Two cassettes ride side by side on a plate above a vehicle's deck. Coordinates in mm from the middle of its four supports; y points to the robot arm.
- Supports: spacers 24 mm across at (±155, ±80), with M4 screws from above.
- Blocks that locate the cassettes, with M3 screws from above, for the left place at: (-102, -63), (-86, -63), (-102, 55), (-86, 55), (-50, 57), (6, 57), (-2, -63) and (7, -68.5). The right place is the same, 156 further right. The blocks reach x 180 and y 68.
- Light beams cross the plate. Apart from the cassettes, nothing on it may rise more than 8 mm.
- Sensor holders stand at x ±204, the arm's foot begins at y 194.
- Load: 100 N anywhere. The cassettes must stay level.
- Clean room, wiped daily.
- 60 a year.

The robot picks from this plate, so the blocks' threads must sit true to each other. I mill it from 6061 with all holes in one clamping and paint it.

It is 8 mm thick. With 100 N in the middle of the 310 mm span, the stress is 7,750 / 2,620 = 3 MPa and the sag about 0.1 mm, so the cassettes stay level. Eight millimetres also gives the M3 screws more than two diameters of thread, and takes the countersunk M4 heads flush.

The plate is 372 mm wide, which leaves the outermost block a margin of 6 mm and 18 mm to the sensor holders. It is 246 mm deep, with corners rounded 22 mm so that sleeves don't catch. Beside each place, two raised strips 3 mm high are milled from the same block and stay under the light beams.

The model, in CadQuery:

```python
"""Carrier plate. The middle of its four supports lies at x 0, y -165, and their tops at z 888."""

import cadquery as cq

CARRIER_X, CARRIER_Y, CARRIER_Z, CARRIER_ROUND = 186, (-308, -62), (888, 896), 22
SPACER_X, SPACER_Y, STATIONS = 155, (-245, -85), (-94, 62)
CLEARANCE = {4: 4.5}

# Screw pitch and places of each nest
NESTS = {"Locating block": (8, [(0, -228), (0, -110)]), "Stop bar": (28, [(72, -108)]), "Corner wedge": (0, [(102, -230)])}


def block(x0, x1, y0, y1, z0, z1, r):
    return (
        cq.Workplane("XY", origin=(x0, y0, z0))
        .box(x1 - x0, y1 - y0, z1 - z0, centered=False)
        .edges("|Z")
        .fillet(r)
    )


def nest_holes(name):
    pitch = NESTS[name][0]
    return [(-pitch, 0), (pitch, 0)] if pitch else [(-10, 2), (-1, -3.5)]


def nest_places(name):
    return [(station + x, y) for station in STATIONS for x, y in NESTS[name][1]]


carrier_bolt_holes = [(s * SPACER_X, y) for s in (-1, 1) for y in SPACER_Y]
carrier_nest_holes = [(x + u, y + v) for name in NESTS for x, y in nest_places(name) for u, v in nest_holes(name)]

part = (
    block(-CARRIER_X, CARRIER_X, *CARRIER_Y, *CARRIER_Z, CARRIER_ROUND)
    # M4 countersunk screws into the supports
    .faces(">Z")
    .workplane(origin=(0, 0, CARRIER_Z[1]))
    .pushPoints(carrier_bolt_holes)
    .cskHole(CLEARANCE[4], 2.24 * 4, 90)
    # M3 threads for the nests
    .faces(">Z")
    .workplane(origin=(0, 0, CARRIER_Z[1]))
    .pushPoints(carrier_nest_holes)
    .hole(3)
)

for station in STATIONS:
    for x, y0, y1 in ((-36, -298, -214), (-16, -196, -124)):
        part = part.union(block(station + x, station + x + 18, y0, y1, CARRIER_Z[1], CARRIER_Z[1] + 3, 3))

result = part
```
